A small diesel's exhaust leaves through a flexible bellows, and I need the part that holds the bellows' end to the engine.

The engine's port has a flat face 92 mm wide and 56 mm high, with the gas bore at its centre. Two M8 studs sit 32 mm either side of the centre and stand 19 mm out of the face. A graphite gasket between port and part is squeezed to 1 mm. M8 flange nuts, 18 mm across and 8 mm high, go on the studs. The bellows ends in a 38 mm stainless tube that stops 4 mm short of the port's face and is welded to your part.

Gas pressure is only about 0.1 bar, but the joint gets very hot and shakes with the engine. It must stay flat enough to keep the gasket tight. 3,000 a year.

Pressure hardly loads this joint: 0.1 bar on a 38 mm bore is 11 N. What matters is pressing the gasket evenly from only two studs, so I want a stiff plate. I choose 6 mm S235. With the 1 mm gasket it leaves 12 mm of stud for an 8 mm nut.

It is laser-cut flat and tumbled to take off the edges. Heat-proof paint goes on only after the tube is welded in, as paint in the bore would spoil the weld. The outline is 92 × 56 mm with 26 mm corners, which stays within the port's face.

The bore is 38.3 mm, a close fit for welding the tube. The tube ends 3 mm inside the plate, so its weld can stay below the gasket face. The stud holes are 9 mm, leaving 8.35 mm of metal beside the bore and 9.5 mm outside. Both faces are alike, so it can't be fitted the wrong way round.

CAD program (CadQuery, mm):

```python
"""Exhaust flange."""

import cadquery as cq

PIPE_D = 38
PORT_STUDS = 64
PORT_FLANGE = 6
CLEAR = {4: 4.5, 5: 5.5, 6: 6.6, 8: 9, 10: 11}  # clearance holes
BOTH = (-1, 1)

PIPE_HOLE = PIPE_D + 0.3
t = PORT_FLANGE
bore = PIPE_HOLE

plate = (
    cq.Workplane("XY")
    .box(PORT_STUDS + 28, 56, t, centered=(True, True, False))
    .edges("|Z")
    .fillet(26)
    .faces(">Z")
    .workplane(origin=(0, 0, t))
    .hole(bore)
    .faces(">Z")
    .workplane(origin=(0, 0, t))
    .pushPoints([(s * PORT_STUDS / 2, 0) for s in BOTH])
    .hole(CLEAR[8])
)

result = plate
```
